- Sets how deeply a bevel gear pair meshes in a robot's wrist. It lies between a flat aluminium floor and the flange of a steel bush.
- Datum: the bush's axis.
- The bush passes through it with a 98 mm spigot. Flanges are 115 to 120 mm across.
- Two positions in each robot, and stock should be common. In one, four 4 mm dowels cross the shim on a 107 mm circle; in the other, four M4 screws on 109. Both sets stand at 45°.
- The gap is nominally 0.5 mm and must be matched in steps of 0.05.
- Grease, no water; the load is clamping only.
- 1,600 fitted a year, plus the other thicknesses of the set.

Two nearly equal positions shouldn't need two shims. I put four holes of 6.2 mm on a circle of 108 mm, midway between the two patterns. Dowels and screws then each sit half a millimetre off a hole's centre, and 3.1 − 0.5 − 2 = 0.6 mm stays free.

The bore is 98.4 mm, so the spigot centres the ring loosely and never jams on it. The outside is 120 mm, the larger flange's size. That leaves 2.9 mm of metal outside the holes and 1.7 mm inside, enough for a ring that is only squeezed.

It is laser-cut from 304 shim stock. Rolled stock brings the thickness, the one size that matters, and needs no grinding; stainless won't rust in the drawer. This is the 0.5 mm ring, the middle of the set.

The part in CadQuery (millimetres):

```python
"""Bush shim."""

import cadquery as cq

SHIM = 0.5  # the middle one of a set in steps of 0.05, from which each bevel mesh is set
BUSH = 98
PINS = 107

result = (
    cq.Workplane("XY")
    .circle(120 / 2)
    .circle((BUSH + 0.4) / 2)
    .polarArray((PINS + 1) / 2, 45, 360, 4)
    .circle(6.2 / 2)
    .extrude(SHIM)
)
```
